The operator of a vacuum glass lifter works it from the front of a steel box, 284 × 142 mm outside. Design the removable front that closes the box and carries the controls. Measure from its centre.
- The box offers six M4 threaded posts: at the middle and 115 mm left and right, each 61 mm up and down. Its lips reach 18 mm in from the long edges. A foam seal lies between.
- Three push buttons, 22 mm threads with 30 mm bezels: two for release, one for grip. Release needs both at once.
- One main switch, 22 mm thread, 25 mm bezel.
- Two vacuum displays, 35.6 mm square bodies, 46 × 43 mm bezels.
- One battery gauge, 44.6 × 25.6 mm body, 48 × 29 mm bezel.
- A glued label, 44 × 24 mm.
- Readings must be seen together; gloves are worn. Outdoor use, 200 a year.

Everything mounts through holes in one flat sheet, so a laser-cut plate in 2 mm DC01, painted against rust, is enough, with no folds. It matches the box at 284 × 142 mm and has six 4.5 mm holes over the posts.

Readings go in the upper row and buttons in the lower, so a hand on a button does not cover a display. The gauge's cut-out is centred 101 mm left and 20 mm up. The displays' two 36 mm squares are 53 and 6 mm left, both 23 mm up. At that 47 mm pitch their bezels are 1 mm apart. The main switch ends the row, 76 mm right.

The three buttons sit 36 mm below centre, 78 mm apart, in 22.3 mm holes. Grip is in the middle with a release on each side. The two releases are therefore 156 mm apart, too far for one finger or palm to press both. The gap between bezels is 48 mm, wide enough for gloves. The label fits at the right, beside the right-hand release button.

The part in FreeCAD (millimetres):

```python
"""Control lid."""

import FreeCAD as App
import Part
from FreeCAD import Vector

LID_T = 2
LID_SCREW_EDGE = 10
LID_SCREW_END = 27
CONTROL_CASE = (284, 142)  # w, h
BUTTON_HOLE = 22.3
PANEL_ROW, BUTTON_ROW, BUTTON_PITCH = 23, -36, 78
GAUGE_X, GAUGE_CUTOUT, DISPLAY_X, DISPLAY_CUTOUT, SWITCH_X = -101, (45, 26), (-53, -6), 36, 76
CLEAR = {3: 3.4, 4: 4.5, 5: 5.5, 6: 6.6, 8: 9}
SIDES = (1, -1)


def lid_screws(case):
    """Where the lid screws stand on the two long lips: six on a box that is wider than high, four on any other."""
    w, h = case
    if w > h:
        return [(a * (w / 2 - LID_SCREW_END), b * (h / 2 - LID_SCREW_EDGE)) for a in (-1, 0, 1) for b in SIDES]
    return [(a * (w / 2 - LID_SCREW_EDGE), b * (h / 2 - LID_SCREW_END)) for a in SIDES for b in SIDES]


def make_lid(case):
    w, h = case
    lid = Part.makeBox(w, h, LID_T, Vector(-w / 2, -h / 2, 0))
    lid = lid.makeFillet(3, [e for e in lid.Edges if e.BoundBox.ZLength > LID_T / 2])
    holes = [Part.makeCylinder(CLEAR[4] / 2, LID_T + 2, Vector(x, y, -1)) for x, y in lid_screws(case)]
    return lid.cut(holes)


def cutout(w, h, x, y):
    return Part.makeBox(w, h, LID_T + 2, Vector(x - w / 2, y - h / 2, -1))


BUTTONS_AT = [(-BUTTON_PITCH, BUTTON_ROW), (0, BUTTON_ROW), (BUTTON_PITCH, BUTTON_ROW), (SWITCH_X, PANEL_ROW)]  # release, grip, release, main switch

cuts = [Part.makeCylinder(BUTTON_HOLE / 2, LID_T + 2, Vector(x, y, -1)) for x, y in BUTTONS_AT]
cuts += [cutout(DISPLAY_CUTOUT, DISPLAY_CUTOUT, x, PANEL_ROW) for x in DISPLAY_X]
cuts.append(cutout(*GAUGE_CUTOUT, GAUGE_X, PANEL_ROW - 3))

result = make_lid(CONTROL_CASE).cut(cuts)
Part.show(result)
```
